This guard keeps feet and hands out of the wheel bay at the end of a driverless carrier, while fitters must still see the wheel. Measure from its upper fixing, an M6 screw through a steel tab. The second fixing is an M6 screw 295 mm outboard and 332 mm lower.

The opening is bounded by a beam 23 mm above zero, a hanger 355 mm inboard and a corner leg 330 mm outboard; cover it down to at least 350 mm below. A steered wheel turns close behind, so the guard may be no more than 5 mm deep. It sees kicks, blown rain and temperatures from -5 to 35 °C. Forty a year.

It has to be clear and survive kicks, so I choose polycarbonate; acrylic cracks more easily at the screw holes. A flat 4 mm sheet stays inside the 5 mm depth, and routing cuts the outline and holes in one set-up with clean edges.

The pane is 676 × 390 mm, which leaves 3 to 5 mm to the beam, hanger and leg. Its corners are rounded to 5 mm, so they neither chip nor cut anyone.

Polycarbonate grows far more than the steel it is screwed to. Over the 444 mm between the two fixings, 40 degrees makes about 1 mm of difference. Both holes are therefore 8 mm for M6 screws, 1 mm of play all round at each, and large washers cover them.

Those two screws alone wouldn't keep a foot or hand out. Nothing would hold the inboard edge, 350 mm from the upper screw, and a push of only 20 N there would bend the 4 mm sheet in by about 60 mm, even if it were gripped over its whole height. So the pane's edges rest on a steel border behind them, and three more M6 screws with large washers hold its other corners. Two are 335 mm inboard of the upper screw, 5 mm above and 355 mm below it; the third is 295 mm outboard and 5 mm above. A fitter has five screws to undo.

I ask the frame's designer for that border, with its face against the pane's back and M6 threads for the three screws. It is a 20 mm square steel bar down the inboard edge, welded to the beam, and 30 × 6 mm flats along the other edges, welded to the bar, the beam, the leg and the gusset that takes the second screw. Where the gusset already backs an edge, no flat is needed. The border stays open for 50 mm on each side of the upper screw, so that the pane slips in behind the tab and its nut has room. At its lower end the bar alone gives way by only about 0.1 mm under the same 20 N. The guard itself stays 4 mm deep. The flats lie where the steering leaves at least 13 mm behind the pane, and the bar stands beyond its reach.

The farthest holes lie about 725 mm apart, where 40 degrees makes about 1.6 mm. The three corner holes are therefore 9 mm: two of them allow 3 mm, which leaves some for the border's welding.

The part in CadQuery (millimetres):

```python
"""Side guard."""

import cadquery as cq

PANE_T = 4
TAB_XS, TAB_Z, GUARD_XS, GUARD_SCREW = (250, 940), 482, (590, 1266), (1235, 150)
BORDER_SCREWS, BORDER_HOLE = [(-335, 5), (-335, -355), (295, 5)], 9  # x and z from the upper screw; they go into the steel border behind the pane


def make_side_guard():
    x0, x1 = (x - TAB_XS[1] for x in GUARD_XS)
    return (
        cq.Workplane("XZ", origin=((x0 + x1) / 2, 0, -175))
        .rect(x1 - x0, 390)
        .extrude(PANE_T / 2, both=True)
        .edges("|Y")
        .fillet(5)
        .copyWorkplane(cq.Workplane("XZ", origin=(0, -PANE_T / 2, 0)))
        .pushPoints([(0, 0), (GUARD_SCREW[0] - TAB_XS[1], GUARD_SCREW[1] - TAB_Z)])
        .hole(8, PANE_T)
        .pushPoints(BORDER_SCREWS)
        .hole(BORDER_HOLE, PANE_T)
    )


result = make_side_guard()
```
